- Driven belt wheel that tilts a camera head from −32° to +92°; it also tells a sensor where home is.
- Datum: tilt axis; the wheel's inner face is zero, distances outward.
- Belt: 2GT, 2 mm pitch, 4 mm wide, from a 16-tooth pulley 92.7 mm below. Reduction 4:1. The belt's middle runs at 3.5 mm.
- Shaft: knurled seat 14 mm across with one flat 6 mm from the axis, on top when the head is level. A circlip groove starts at 5 mm; the clip needs 11 mm radius.
- Sensor: gap from −0.45 to 1.55 mm, beam 24 mm from the axis and 15° rearward of straight down, slot open to 26 mm. It should switch at −6°.
- Arm room: 23.8 mm radius upward, 7 mm depth.
- Torque up to 112 N mm; belt pull 20 N.
- 20,000 a year, indoors.

Four to one from 16 teeth makes 64 teeth, a pitch diameter of 40.7 mm. The tooth load is small, 112/20.4 = 5.5 N, so I mould the wheel in acetal and need no cut teeth.

The face is 5 mm wide for the 4 mm belt. Only the inner side has a flange, 1 mm thick: with a second one the teeth couldn't be drawn from the mould. The body is cored to a 1.6 mm web with six thin spokes, which keeps the sections even.

The bore is 0.08 mm tighter than the seat and bites on its knurl, so there is no backlash. The flat sets the angle. Round the hub the outer 1 mm is cleared for the circlip.

The home flag grows from the flange to 25.4 mm radius and runs in the sensor's gap with 0.45 mm to spare. It spans 29°, which covers everything from −6° to past the lower stop. At power-up the sensor therefore shows which way to turn.

CAD program (FreeCAD, mm):

```python
"""Tilt wheel."""

import math
import FreeCAD as App
import Part
from FreeCAD import Vector

PITCH = 2
BELT_PITCH_LINE = 0.25
TILT_TEETH = 64
WHEEL_FLANGE, WHEEL_FACE, WHEEL_WEB, HUB_L = 1, 5, 1.6, 5
SEAT_D = 14
SEAT_FLAT = 6
KNURL_GRIP = 0.08
TILT_STOPS = (-32, 92)
TILT_FLAG_R = 24
SENSOR_TURN = -15
TILT_HOME = -6

ORIGIN = Vector(0, 0, 0)
Z = Vector(0, 0, 1)


def pitch_r(teeth):
    return teeth * PITCH / (2 * math.pi)


WHEEL_H = WHEEL_FLANGE + WHEEL_FACE


def flatted(d, flat):
    """A circle with a flat at that height."""
    x = math.sqrt((d / 2) ** 2 - flat**2)
    left, right = Vector(-x, flat, 0), Vector(x, flat, 0)
    arc = Part.Arc(left, Vector(0, -d / 2, 0), right)
    return Part.Face(Part.Wire([arc.toShape(), Part.LineSegment(right, left).toShape()]))


def toothed(teeth):
    """The toothed rim, standing on the flange."""
    r = pitch_r(teeth) - BELT_PITCH_LINE
    half = 1.15 / 2
    x_in, x_out = r + 0.25 - 2 / 2 + half, r + 1
    a, b = Vector(x_in, half, WHEEL_FLANGE), Vector(x_in, -half, WHEEL_FLANGE)
    c, d = Vector(x_out, -half, WHEEL_FLANGE), Vector(x_out, half, WHEEL_FLANGE)
    outline = Part.Wire([
        Part.Arc(a, Vector(x_in - half, 0, WHEEL_FLANGE), b).toShape(),
        Part.LineSegment(b, c).toShape(),
        Part.LineSegment(c, d).toShape(),
        Part.LineSegment(d, a).toShape(),
    ])
    groove = Part.Face(outline).extrude(Vector(0, 0, WHEEL_FACE))  # 2GT groove
    grooves = [groove.rotated(ORIGIN, Z, i * 360 / teeth) for i in range(teeth)]
    return Part.makeCylinder(r, WHEEL_FACE, Vector(0, 0, WHEEL_FLANGE)).cut(grooves)


def core(r, z, inset):
    """The outline at height z of the opening between the spokes at 0 and 60 degrees."""
    r_in, r_out = SEAT_D / 2 + 1.8 + inset, r - 2.6 - inset
    half_spoke = 1.1 / 2 + inset

    def at(radius, angle):
        return Vector(radius * math.cos(angle), radius * math.sin(angle), z)

    middle = math.radians(30)
    a_in, a_out = math.asin(half_spoke / r_in), math.asin(half_spoke / r_out)
    a, b = at(r_in, a_in), at(r_in, 2 * middle - a_in)
    c, d = at(r_out, 2 * middle - a_out), at(r_out, a_out)
    return Part.Wire([
        Part.Arc(a, at(r_in, middle), b).toShape(),
        Part.LineSegment(b, c).toShape(),
        Part.Arc(c, at(r_out, middle), d).toShape(),
        Part.LineSegment(d, a).toShape(),
    ])


def wheel(teeth):
    """A belt wheel with its flange on z = 0, a cored web and six spokes."""
    r = pitch_r(teeth)
    # the seam of the flange is turned to -Y, where the flag covers it
    flange = Part.makeCylinder(r + 1, WHEEL_FLANGE).rotated(ORIGIN, Z, -90)
    part = flange.fuse(toothed(teeth))

    draft = (WHEEL_H - WHEEL_WEB) * math.tan(math.radians(1))
    pocket = Part.makeLoft([core(r, WHEEL_H, 0), core(r, WHEEL_WEB, draft)], True)
    for turn in range(0, 360, 60):
        part = part.cut(pocket.rotated(ORIGIN, Z, turn))

    # room for the circlip, with the seam of the cone between two spokes
    room = Part.makeCone(SEAT_D, SEAT_D + 1, WHEEL_H - HUB_L, Vector(0, 0, HUB_L))
    part = part.cut(room.rotated(ORIGIN, Z, 30))

    seat = flatted(SEAT_D - KNURL_GRIP, SEAT_FLAT - KNURL_GRIP / 2)
    return part.cut(seat.extrude(Vector(0, 0, WHEEL_H)))


# the flag blocks the beam everywhere below home
flag_in, flag_out = pitch_r(TILT_TEETH), TILT_FLAG_R + 1.4
section = Part.Face(Part.makePolygon([
    Vector(flag_in, 0, 0),
    Vector(flag_out, 0, 0),
    Vector(flag_out, 0, WHEEL_FLANGE),
    Vector(flag_in, 0, WHEEL_FLANGE),
    Vector(flag_in, 0, 0),
]))
flag = section.revolve(ORIGIN, Z, TILT_HOME - TILT_STOPS[0] + 3)
flag = flag.rotated(ORIGIN, Z, SENSOR_TURN - 90 - TILT_HOME)

result = wheel(TILT_TEETH).fuse(flag).removeSplitter()
Part.show(result)
```
